- A life-size boy's head with a fixed, friendly face, for a presenter robot. It turns and nods but has no moving features.
- Datum: the nod axis, running ear to ear.
- Mount: a plate of 46 x 40 mm whose top lies 66 mm above the axis, with four M4 threads on a 28 mm square.
- Neck: a fixed ball of 47 mm radius round the axis, on an upright column of the same radius, which reaches 3 mm further back at 36 mm below the axis. The head turns 60° and nods 20° both ways over it and must not touch.
- A bought cloth cap with a strap covers the crown.
- Keep it light: head and neck together may weigh 2.5 kg, and the nod drive gives 5 N m.
- Seen from 1 m, indoors. 2 a year.

A face is all free curves, and two heads a year don't pay for a mould. I sinter it in PA12 in one piece, with the ears, and paint it.

It is hollow. The upper side walls are about 4 mm. The front is thicker, because the eyes lie in hollows about 5 mm deep. A room that only cleared the neck would leave the mouth and chin solid, up to 70 mm from the lips back. Such a lump holds its heat in the powder, so the face can warp or sink there, and it is needless weight. So a second room opens forward from the first, into mouth and chin. The wall there is about 5 mm at its thinnest and 14 mm behind the lips. Only the nose stays solid, 32 mm from its tip to the room, but it is narrow and cools from three sides. Low down the room opens round the neck, with 3 mm beside the ball. Since the ball is centred on the nod axis, that gap stays at the sides while the head nods, and the wider opening below clears the column at both ends. At the nape the column runs straight down and doesn't follow the ball, so the gap there shrinks to about 1 mm when the head looks fully up. Keep filler and thick paint off that edge.

A 4 mm deck crosses the inside 66 mm above the axis and sits on the plate, with four holes for M4. The screws can only be reached from above, so four 9 mm holes through the crown pass the screws' heads and the driver. The cap hides them.

CAD program (build123d, mm):

```python
"""Head."""

import math
from functools import cache
from build123d import *

LEFT, RIGHT = 1, -1
SIDES = {LEFT: "left", RIGHT: "right"}
CLEAR = {2.5: 2.9, 3: 3.4, 4: 4.5, 5: 5.5, 8: 9, 10: 11, 12: 13.5}
HEAD_PLATE_Z, HEAD_PLATE_T, HEAD_DECK_T, HEAD_SCREWS = 56, 10, 4, 28
HEAD_ROWS = [(-47, -103, -80, 9, 2), (-44, -110, -62, 21, 2), (-36, -116, -34, 36, 2), (-22, -119, -4, 49, 2.05), (-8, -122, 24, 57, 2.15), (2, -124, 50, 61, 2.2),
             (16, -124, 56, 65, 2.3), (40, -124, 62, 70, 2.4), (70, -125, 68, 73, 2.45), (95, -127, 69, 75, 2.4), (122, -124, 64, 75, 2.3), (148, -116, 52, 69, 2.2),
             (168, -101, 35, 57, 2.1), (182, -80, 14, 41, 2), (190, -57, -7, 22, 2), (193, -38, -26, 5, 2)]
FACE_RELIEF = [(0, 33, 9.5, 10, 25, 21), (13, 26, 6.5, 5, 8, 8), (0, 3, 17, 4.5, 9, 6.5), (0, -8, 14, 6, 3.5, 6), (0, -2.5, 20, 2.2, 2.2, -3.5), (0, -21, 18, 5, 5, -1.5),
               (0, -35, 19, 9, 8, 3), (28, 74, 17, 12, 9, -9), (32, 72, 11, 6, 6, 7), (32, 70, 12, 2.2, 2.2, -2), (29, 91, 20, 6, 9, 3), (44, 44, 19, 20, 15, 3.5)]
EAR_AT, EAR_SIZE, EAR_LEAN, EAR_FLARE = (68, -22, 36), (15, 24, 10), -22, 18
HEAD_ROOM_ROWS = [(-58, -78, 76, 52, 2), (-30, -66, 64, 52, 2), (-8, -58, 53, 50, 2), (6, -66, 50, 52, 2), (18, -96, 51, 59, 2.2), (34, -113, 56, 64, 2.35), (70, -112, 64, 69, 2.45),
                  (95, -120, 65, 71, 2.4), (122, -120, 60, 71, 2.3), (148, -111, 47, 64, 2.2), (167, -96, 30, 52, 2.1), (179, -76, 10, 37, 2), (187, -52, -12, 18, 2)]
# Behind mouth and chin; it opens into the room above
CHIN_ROOM_ROWS = [(-39, -104, -56, 14, 2), (-31, -110, -39, 31, 2), (-17, -113, -9, 44, 2.05), (-3, -116, 19, 51, 2.15), (7, -117, 20, 53, 2.2), (21, -117, -10, 53, 2.2),
                  (40, -106, -20, 46, 2.2)]
BELOW, ABOVE = (Align.CENTER, Align.CENTER, Align.MAX), (Align.CENTER, Align.CENTER, Align.MIN)


def sin(angle):
    return math.sin(math.radians(angle))


def cos(angle):
    return math.cos(math.radians(angle))


def smooth(rows, step):
    """Rows at even steps, on curves that pass through the given ones and never overshoot them."""
    spans = [math.hypot(b[0] - a[0], max(abs(v - u) for u, v in zip(a[1:5], b[1:5]))) for a, b in zip(rows, rows[1:])]
    rates = [[(v - u) / h for u, v in zip(a, b)] for a, b, h in zip(rows, rows[1:], spans)]
    slopes = [rates[0], *([2 * p * q / (p + q) if p * q > 0 else 0 for p, q in zip(a, b)] for a, b in zip(rates, rates[1:])), rates[-1]]
    out, count = [], round(sum(spans) / step)
    for i in range(count + 1):
        s, k = i * sum(spans) / count, 0
        while k < len(spans) - 1 and s > spans[k]:
            s, k = s - spans[k], k + 1
        t, h = s / spans[k], spans[k]
        out.append([(1 + 2 * t) * (1 - t) ** 2 * a + t * (1 - t) ** 2 * h * p + t * t * (3 - 2 * t) * b + t * t * (t - 1) * h * q
                    for a, b, p, q in zip(rows[k], rows[k + 1], slopes[k], slopes[k + 1])])
    return out


def oval(u0, u1, v0, v1, full, angle, swell=0.0, taper=0.0):
    """A point of an outline between u0, u1 and v0, v1; full 2 is an ellipse. swell lifts it outward."""
    c, s = cos(angle), sin(angle)
    r = (abs(c) ** full + abs(s) ** full) ** (-1 / full)
    u, v = (u1 - u0) / 2 * r * c * (1 + taper * r * s), (v1 - v0) / 2 * r * s
    grow = 1 + swell / math.hypot(u, v)
    return (u0 + u1) / 2 + u * grow, (v0 + v1) / 2 + v * grow


def spline(points, closed=False):
    return Edge.make_spline(points, periodic=closed, parameters=list(range(len(points) + closed)))


def skinned(sections):
    """A solid through the sections, lofted about five at a time: one long loft ripples at its ends."""
    count = math.ceil((len(sections) - 1) / 4)
    cuts = [round(k * (len(sections) - 1) / count) for k in range(count + 1)]
    sides = [face for a, b in zip(cuts, cuts[1:]) for face in Shell.make_loft(sections[a:b + 1]).faces()]
    return Solid(Shell([*sides, Face(sections[0]), Face(sections[-1])])).fix()


def lofted(rings):
    return skinned([Wire([spline(ring, closed=True)]) for ring in rings])


def upright(rows, step=10, count=24, swell=lambda z, angle: 0):
    """A smooth solid through rows (z, x0, x1, y0, y1, fullness)."""
    angles = [90 + 360 * k / count for k in range(count)]
    return lofted([[Vector(*oval(*r[1:], a, swell(r[0], a)), r[0]) for a in angles] for r in smooth(rows, step)])


def centred(rows, inset=0.0, front=None):
    return [(z, inset - half, half - inset, y0 + (inset if front is None else front), y1 - inset, full) for z, y0, y1, half, full in rows]


def face_relief(x, z):
    return sum(high * math.exp(-((x - at) / wide) ** 2 - ((z - z0) / (up if z > z0 else down)) ** 2)
               for x0, z0, wide, down, up, high in FACE_RELIEF for at in {x0, -x0})


@cache
def head_outside():
    angles = [270 + 180 * (0.3 * t + 0.7 * t ** 3) for t in (k / 32 - 1 for k in range(64))]  # closer together over the face
    rings = []
    for z, *outline in smooth(centred(HEAD_ROWS), 3.5):
        flat = [oval(*outline, a) for a in angles]
        rings.append([Vector(x, y - face_relief(x, z) * max(-sin(a), 0) ** 0.5, z) for (x, y), a in zip(flat, angles)])
    return lofted(rings)


def ear(side):
    long, tall, thick = EAR_SIZE
    dish = [(-8, -long + 5, long - 7, -tall + 9, tall - 9, 2), (0, -long + 2, long - 3, -tall + 3, tall - 3, 2), (thick - 4, -long, long, -tall, tall, 2.2),
            (thick - 1, -long + 1.5, long - 1.5, -tall + 1.5, tall - 1.5, 2.2), (thick, -long + 4, long - 4, -tall + 4, tall - 4, 2.2)]
    with BuildPart() as shape:
        add(upright(dish, 2, 16))
        add(upright([(3, -8, 1, -7, 5, 2), (thick - 4, -long + 5, long - 8, -tall + 14, tall - 11, 2), (thick + 1, -long + 5, long - 4.5, -tall + 11, tall - 4.5, 2)], 3, 16), mode=Mode.SUBTRACT)
    left = (Pos(*EAR_AT) * Rot(EAR_LEAN, 0, 0) * Rot(0, 0, -EAR_FLARE) * Plane.YZ.location) * shape.part
    return left if side == LEFT else mirror(left, Plane.YZ, mode=Mode.PRIVATE)


def head_screws(z):
    return grid(HEAD_SCREWS, HEAD_SCREWS, z)


def grid(x, y, z=0):
    return [Pos(0, 0, z) * at for at in GridLocations(x, y, 2, 2).local_locations]


def drill(places, d, depth):
    with Locations(*places):
        Cylinder(d / 2, depth, align=BELOW, mode=Mode.SUBTRACT)


deck = HEAD_PLATE_Z + HEAD_PLATE_T
ears = [ear(side) for side in SIDES]
with BuildPart() as hollow:
    add(upright(centred(HEAD_ROOM_ROWS), 8))
    add(upright(centred(CHIN_ROOM_ROWS), 8))
    with Locations((0, 0, deck)):
        Box(300, 2 * HEAD_SCREWS, HEAD_DECK_T, align=ABOVE, mode=Mode.SUBTRACT)  # the deck that sits on the head plate
with BuildPart() as head:
    add(head_outside())
    add(ears)
    add(hollow.part, mode=Mode.SUBTRACT)
    drill(head_screws(deck + HEAD_DECK_T), CLEAR[4], HEAD_DECK_T)
    drill(head_screws(HEAD_ROWS[-1][0]), 9, 40)  # for the driver, under the cap

result = head.part
```
